The pan is the floor of a vehicle battery tray and joins its other pieces. Datum: middle of the floor's top; x right, y rearward, z up, in mm.

- Battery: 260 (x) by 173, 23 kg. Front and rear ledges 17 to 21 high, notched 30 wide at x 0. Loads: 1,100 N down, 680 N horizontally.
- Clamp nut: 17.5 collar, 22 square flange below. Its axis meets the seat at (0, -107.9, 10.9) and leans 25° forward. Net pull 1.2 kN; the clamp's heel stands 12 downslope.
- Brace: top at z -11.9. Bolts at x -104.5 and -20.5, y -57.5 and -21.5, with 25.4 x 2 washers and 6 heads, clear of the battery.
- Arms: flat against the sides at x ±145.
- Firewall bracket: under the floor behind y 43, joined at y 54, x -111.5, -68.5 and -25.5; upright at y 113.6.
- Rain, acid, -30 to 90 °C.
- 10,000 a year.

The rear ledge has to be held at any height from 17 to 21 mm, so two lips slope in at 45° from the rear wall. They cover it by 8 to 4 mm and leave 173.4 mm for the case to drop in. A 29 mm tongue between them enters the notch.

A rearward 680 N puts about 261 MPa into the wall's foot, spread over 60 mm of wall at each lip. That calls for S355 steel, 1.9 mm thick.

The pan is drawn, trimmed and pierced with lips and tongue upright; a cam die then bends them in. Inside corners are 7.6 mm, four thicknesses, and the pocket walls slope so that the sheet can flow.

The pockets are 10 mm deep, which keeps the bolt heads 2 mm under the battery, and their flats are 28 mm wide for the washers. At the front a platform 16 mm high stays below the lowest ledge. The flat of its sloping seat is 24 mm wide, enough for the nut's 22 mm flange.

The model, in build123d:

```python
"""Pan."""

from functools import cache
from math import cos, radians, sin, tan
from build123d import *

PAN_T = 1.9  # 14 gauge, for the walls' roots at 3 g
PAN_L, PAN_W = 290, 187  # the case drops in between the front wall and the lips' tips
RIM_H, REAR_RIM_H = 12, 10.5
CORNER_R, FLOOR_R, BLEND_R = 7.6, 2.9, 3.5
DIP_FLAT, DIP_DEPTH, DIP_SLOPE = 4, 4.5, 16
WALL_X, WALL_Y = PAN_L / 2 - PAN_T, PAN_W / 2 - PAN_T
POCKET_XS, POCKET_Y = (-104.5, -20.5), -39.5
POCKET_R, POCKET_DEPTH, POCKET_SLOPE = 29, 10, 36
BRACE_HOLE, BRACE_PITCH = 13.5, 36  # for 3/8-16 UNC bolts on USS washers, 25.4 x 2
RIB_X, RIB_L, RIB_W, RIB_DEPTH = 98.5, 171, 34, 2.5
CROSS_RIB_Y, CROSS_RIB_W, RIB_CORNER_R = -5.5, 25, 5
DIMPLE_AT, DIMPLE_R, DIMPLE_DEPTH, DIMPLE_TILT = (101.5, -4), 7, 0.3, 8
DRAIN_HOLE, DRAIN_X, DRAIN_Y = 8, 44.5, 83
PLATFORM_W, PLATFORM_R, PLATFORM_Y, PLATFORM_OUT, PLATFORM_BEND_R = 123, 80, -43.5, 29, 4
RAMP_SLOPE, RAMP_R, PLATFORM_END_R = 16, 40, 10  # the platform's ends run out into the rim without a notch
PLATFORM_H = RIM_H + PLATFORM_BEND_R
RAMP_X = PLATFORM_W / 2 + PLATFORM_BEND_R / tan(radians(RAMP_SLOPE))
SEAT_Y, SEAT_W, SEAT_SLOPE, SEAT_FLANK = -97, 26, 25, 30
DART_X, DART_DEPTH, DART_SLOPE, DART_FLANK, DART_R = 40, 7, 45, 35, 2
SPOT_D, SPOT_DEPTH, SPOT_PITCH, SPOT_Y = 4, 0.3, 43, 54  # the electrodes' dents at the bracket's welds
FORM_H, TRIM = 34, 4  # height of the drawn form; stock beyond the trim line
LIP_W, LIP_Z, LIP_ROOT_R = 40, 14.5, 3.5
LIP_L, LIP_ANGLE = 13, 45  # 4 over the highest ledge, 8 over the lowest
TONGUE_W, TONGUE_Z = 29, 12
TONGUE_L, TONGUE_ANGLE = 8.3, 80  # as far into the notch of that ledge
SLIT_W = 4.5
SLIT_X = (TONGUE_W + SLIT_W) / 2
LIP_X = SLIT_X + (SLIT_W + LIP_W) / 2
FLAPS = [(x, LIP_Z, LIP_W, LIP_L, LIP_ANGLE) for x in (-LIP_X, LIP_X)] + [(0, TONGUE_Z, TONGUE_W, TONGUE_L, TONGUE_ANGLE)]
NUT_COLLAR_D = 17.5
NUT_HOLE = NUT_COLLAR_D + 0.4
NUT_DOWN_SEAT = 12
BRACKET_X = -68.5
EDGE_R = 1.5
BRACE_HOLES = [(x, POCKET_Y + side * BRACE_PITCH / 2) for x in POCKET_XS for side in (-1, 1)]
DRAINS = [(side * DRAIN_X, DRAIN_Y) for side in (-1, 1)]
SEAT = Location((0, SEAT_Y, PLATFORM_H), (SEAT_SLOPE, 0, 0))
NUT_SEAT = SEAT * Pos(0, -NUT_DOWN_SEAT)
HANGING = (Align.CENTER, Align.CENTER, Align.MAX)


def level(shape, z):
    """The edges that lie flat at height z."""
    return ShapeList(e for e in shape.edges() if all(abs((e @ u).Z - z) < 1e-3 for u in (0, 0.5, 1)))


def rib_form(skin):
    """The hollow of the T-shaped rib."""
    top, grow = Plane.XY.offset(-skin), skin * tan(radians(POCKET_SLOPE / 2))
    with BuildPart() as rib:
        with BuildSketch(top) as plan:
            with Locations((RIB_X, 0)):
                SlotOverall(RIB_L + 2 * grow, RIB_W + 2 * grow, rotation=90)
            with Locations((POCKET_XS[1], CROSS_RIB_Y)):
                Rectangle(RIB_X - POCKET_XS[1], CROSS_RIB_W + 2 * grow, align=(Align.MIN, Align.CENTER))
            fillet(plan.vertices().sort_by_distance((RIB_X, CROSS_RIB_Y))[:2], RIB_CORNER_R - grow)
        extrude(amount=-RIB_DEPTH)
        draft(rib.faces() - rib.faces().filter_by(Plane.XY), -top, 90 - POCKET_SLOPE)
        fillet(level(rib, -skin - RIB_DEPTH), FLOOR_R + skin)
    return rib.part


def groove(width, flank, root_r, skin):
    """A trough along y with a flat root and sloping flanks; a V if it has no width."""
    drop = skin if width else skin / cos(radians(flank))
    half = width / 2 + skin * tan(radians(flank / 2)) if width else 0
    mouth = half + PLATFORM_H / tan(radians(flank))
    root = [(x, -drop) for x in sorted({-half, half})]
    with BuildPart() as trough:
        with BuildSketch(Plane.XZ) as section:
            Polygon(*root, (mouth, PLATFORM_H - drop), (-mouth, PLATFORM_H - drop), align=None)
            fillet(section.vertices().group_by(Axis.Y)[0], root_r + skin)
        extrude(amount=2 * PLATFORM_OUT, both=True)
    return trough.part


def platform_form(skin):
    """The room above the clamp platform, with its sloping seat and two darts."""
    wall, top, reach = -WALL_Y - skin, PLATFORM_H - skin, PLATFORM_OUT + TRIM + PAN_T - skin
    seat, dart = groove(SEAT_W, SEAT_FLANK, FLOOR_R, skin), groove(0, DART_FLANK, DART_R, skin)
    ahead = (Align.CENTER, Align.MAX, Align.MIN)
    with BuildPart() as under:
        with Locations((0, wall)):
            Box(2 * PLATFORM_R, reach, top, align=ahead)
        fillet(level(under, top).sort_by(Axis.Y)[-1], PLATFORM_BEND_R - skin)
        add(SEAT * seat, mode=Mode.SUBTRACT)
        fillet([e for e in level(under, top) if abs(e.center().X) < DART_X and e.length < PLATFORM_W], BLEND_R - skin)
        with Locations([Location((x, -WALL_Y - DART_DEPTH, PLATFORM_H), (-DART_SLOPE, 0, 0)) for x in (-DART_X, DART_X)]):
            add(dart, mode=Mode.SUBTRACT)
    with BuildPart() as room:
        with Locations((0, wall)):
            Box(2 * PLATFORM_R, reach, FORM_H, align=ahead)
        add(under, mode=Mode.SUBTRACT)
    return room.part


@cache
def pan_form(skin):
    """The room above the drawn sheet: down to its top face at skin 0, to its underside at one thickness."""
    top, grow = Plane.XY.offset(-skin), skin * tan(radians(POCKET_SLOPE / 2))
    rib, platform = rib_form(skin), platform_form(skin)
    with BuildPart() as room:
        with BuildSketch(top):
            with Locations([(x, POCKET_Y) for x in POCKET_XS]):
                SlotCenterToCenter(BRACE_PITCH, 2 * (POCKET_R + grow), rotation=90)
        extrude(amount=-POCKET_DEPTH, taper=90 - POCKET_SLOPE)
        fillet(level(room, -skin - POCKET_DEPTH), BLEND_R + skin)
        add(rib)
        fillet(room.edges(Select.NEW) - level(room, -skin), RIB_CORNER_R - skin)
        with BuildSketch(top):
            RectangleRounded(2 * (WALL_X + skin), 2 * (WALL_Y + skin), CORNER_R + skin)
        extrude(amount=FORM_H + skin)
        floor = room.faces().filter_by(Plane.XY).sort_by(SortBy.AREA)[-2]
        fillet([e for mouth in floor.inner_wires() for e in mouth.edges()], BLEND_R - skin)
        floor = room.faces().filter_by(Plane.XY).sort_by(SortBy.AREA)[-2]
        fillet(floor.outer_wire().edges(), FLOOR_R + skin)
        with BuildSketch(Plane(Location((*DIMPLE_AT, -RIB_DEPTH), (DIMPLE_TILT, 0, 0))).offset(-DIMPLE_DEPTH - skin)):
            RegularPolygon(DIMPLE_R + grow, 6, major_radius=False)
        extrude(amount=RIB_DEPTH - DIMPLE_DEPTH, taper=POCKET_SLOPE - 90)
        add(platform)
    return room.part


def trim():
    """What the trimming dies leave of the drawn shell, up to the roots of lips and tongue."""
    with BuildPart() as kept:
        with BuildSketch(Plane.XZ.offset(PAN_W / 2 + PLATFORM_OUT)) as front:
            Polygon((-RAMP_X, RIM_H), (RAMP_X, RIM_H), (0, RIM_H + RAMP_X * tan(radians(RAMP_SLOPE))), align=None)
            Rectangle(2 * PAN_L, 2 * RIM_H)
            fillet(front.vertices().sort_by_distance((0, 0))[1:3], RAMP_R)
        extrude(amount=CORNER_R + PAN_T - PAN_W - PLATFORM_OUT)
        with BuildSketch(Plane.XZ) as rear:
            Rectangle(2 * LIP_X + LIP_W, 2 * LIP_Z)
            Rectangle(2 * PAN_L, 2 * REAR_RIM_H)
            fillet(rear.vertices().group_by(Axis.Y)[-2].sort_by_distance((0, 0))[:2], LIP_ROOT_R)
            with Locations((0, TONGUE_Z)):
                Rectangle(TONGUE_W + 2 * SLIT_W, LIP_Z, align=(Align.CENTER, Align.MIN), mode=Mode.SUBTRACT)
                with GridLocations(2 * SLIT_X, 0, 2, 1):
                    Circle(SLIT_W / 2, mode=Mode.SUBTRACT)
        extrude(amount=-PAN_W)
        with BuildSketch() as plan:
            Rectangle(PAN_L + PAN_T, PAN_W + 2 * PAN_T)
            with Locations((0, PLATFORM_Y)):
                Circle(PLATFORM_R)
            fillet(plan.vertices().sort_by_distance((0, -WALL_Y))[:2], PLATFORM_END_R)
        extrude(amount=FORM_H, both=True, mode=Mode.INTERSECT)
        with BuildSketch(Plane.XY.offset(RIM_H - DIP_DEPTH)):  # the rim dips at each corner
            with GridLocations(PAN_L, PAN_W, 2, 2):
                Rectangle(2 * DIP_FLAT, 2 * DIP_FLAT)
        extrude(amount=2 * DIP_DEPTH, taper=DIP_SLOPE - 90, mode=Mode.SUBTRACT)
    return kept.part


def pan_shell():
    """The pan without its lips and tongue."""
    outside, inside, kept = pan_form(PAN_T), pan_form(0), trim()
    with BuildPart() as shell:
        add(outside)
        add(inside, mode=Mode.SUBTRACT)
        add(kept, mode=Mode.INTERSECT)
        with Locations(BRACE_HOLES):
            Hole(BRACE_HOLE / 2)
        with Locations(DRAINS):
            Hole(DRAIN_HOLE / 2)
        with Locations(NUT_SEAT):
            Hole(NUT_HOLE / 2, 2 * PAN_T)
        with Locations((BRACKET_X, SPOT_Y)), GridLocations(SPOT_PITCH, 0, 3, 1):
            Cone(SPOT_D / 4, SPOT_D / 2, SPOT_DEPTH, align=HANGING, mode=Mode.SUBTRACT)
    return shell.part


def lip(x, z, width, length, angle):
    """A flap of the rear wall, bent toward the battery from height z."""
    with BuildPart() as flap:
        with BuildSketch(Plane((x, WALL_Y, z))):
            Rectangle(width, PAN_T, align=(Align.CENTER, Align.MIN))
        revolve(axis=Axis((x, WALL_Y - PAN_T, z), (1, 0, 0)), revolution_arc=angle)
        way = Axis((0, 0, 0), (0, -sin(radians(angle)), cos(radians(angle))))
        extrude(flap.faces().sort_by(way)[-1], length)
        fillet(flap.edges().group_by(way)[-1].sort_by(SortBy.LENGTH)[:2], EDGE_R)
    return flap.part


shell, flaps = pan_shell(), [lip(*flap) for flap in FLAPS]
with BuildPart() as pan:
    add([shell, *flaps])

result = pan.part
```
